- Job: the tipping half of a lockable prosthetic wrist. It joins the hand's plate to a fixed cross pin.
- Datum: pin axis, along Y; Z points to the hand.
- Pin: 3.97 mm, in a housing window 12.1 mm wide (Y) and 29 mm long (X).
- Lock: a 2.00 mm thick slide below the axis, with two teeth reaching up to Z −11.3. Locked, they span Y −6 to −2.8 and 3 to 6.2. Unlocking moves both by +3.5. The slide's spine tops out at Z −13.2.
- Positions: straight, and 20° and 40° either way.
- Plate: underside at Z 8.9, with a pocket 12.05 mm square and 0.8 mm deep. Four M2.5 screws come from above at X, Y ±3.7.
- Four wires pass up in two grommets for 2.8 mm holes at X ±2.6. Each grips 7.5 mm, ending at Z 11.4.
- Load: 22 N m locked. Sweat.
- 1,000 a year.

The 22 N m meets the lock about 12 mm from the pin, which makes 1,830 N. I split it over two 3 mm cheeks with a 6 mm groove between them. The groove lets the wires past the pin and gives the slide's inner tooth somewhere to go when unlocked.

Five slots, 2.1 mm wide and 20° apart, are cut into a 12.8 mm radius, so the slide engages by 1.5 mm. Each tooth between slots carries 915 N and sees about 620 MPa near its root. That calls for stainless 420 hardened to 48 HRC, which also stands sweat.

The outline is milled in one piece with a 12 mm square neck that enters the plate's pocket by 0.8 mm. A 5 mm slab under the plate takes the four threads, and with the plate it makes up the grommets' 7.5 mm. The pin bore is ground after hardening, and the part is passivated.

The model, in CadQuery:

```python
"""Rotator."""

import cadquery as cq

LEAD_IN = 0.3
FLEX_Z, FLEX_RANGE, FLEX_STEP, RIDGE_R = 35, 40, 20, 8.8
GROMMET_HOLE = 2.8
GROMMET_XS = (3.2, 2.6)
FLEX_PIN_D = 4
ROTATOR_R, ROTATOR_W, ROTATOR_GROOVE, ROTATOR_NECK, ROTATOR_SLAB, ROTATOR_SPIGOT, ROTATOR_SCREW, ROTATOR_THREAD = 12.8, 12, 6, 12, 5, 0.8, 3.7, 5
LOCK_SLOT = 2.1
LOCK_ROOT = 11.3
PLATE_LOW = FLEX_Z + RIDGE_R + 0.1


def tapped(at, d, depth):
    """A blind thread: the tap drill goes three pitches further, and ends in its point."""
    core, bottom = d - PITCHES[d], depth + 3 * PITCHES[d]
    return (
        cq.Workplane("XZ")
        .polyline([
            (0, 0),
            (d / 2, 0),
            (d / 2, -depth),
            (core / 2, -depth),
            (core / 2, -bottom),
            (0, -bottom - 0.3 * core),
        ])
        .close()
        .revolve(360, (0, 0, 0), (0, 1, 0))
        .translate(at)
    )


PITCHES = {1.6: 0.35, 2: 0.4, 2.5: 0.45, 3: 0.5, 4: 0.7}

top = PLATE_LOW + ROTATOR_SPIGOT - FLEX_Z
side = cq.Workplane("XZ", origin=(0, ROTATOR_W / 2, 0))

rotator = (
    side.moveTo(-ROTATOR_R, 0)
    .threePointArc((0, -ROTATOR_R), (ROTATOR_R, 0))
    .lineTo(ROTATOR_NECK / 2, 6)
    .lineTo(ROTATOR_NECK / 2, top)
    .lineTo(-ROTATOR_NECK / 2, top)
    .lineTo(-ROTATOR_NECK / 2, 6)
    .close()
    .extrude(ROTATOR_W)
)
rotator = rotator.edges(
    cq.selectors.BoxSelector((-ROTATOR_R, -1, 5.9), (ROTATOR_R, 1, 6.1))
).fillet(3)
rotator = rotator.faces(">Z").edges().chamfer(LEAD_IN)

rotator = rotator.cut(side.circle(FLEX_PIN_D / 2).extrude(ROTATOR_W))
rotator = rotator.cut(
    side.polarArray(LOCK_ROOT + 2, 270 - FLEX_RANGE, 2 * FLEX_RANGE, 2 * FLEX_RANGE // FLEX_STEP + 1)
    .slot2D(4 + LOCK_SLOT, LOCK_SLOT)
    .extrude(ROTATOR_W)
)

# the wires pass between the cheeks
rotator = rotator.cut(
    cq.Workplane("XY", origin=(0, 0, top - ROTATOR_SPIGOT - ROTATOR_SLAB))
    .rect(3 * ROTATOR_R, ROTATOR_GROOVE)
    .extrude(-2 * ROTATOR_R)
)
rotator = rotator.cut(
    cq.Workplane("XY")
    .pushPoints([(-GROMMET_XS[1], 0), (GROMMET_XS[1], 0)])
    .circle(GROMMET_HOLE / 2)
    .extrude(top)
)
for x in (-ROTATOR_SCREW, ROTATOR_SCREW):
    for y in (-ROTATOR_SCREW, ROTATOR_SCREW):
        rotator = rotator.cut(tapped((x, y, top), 2.5, ROTATOR_THREAD))

result = rotator
```
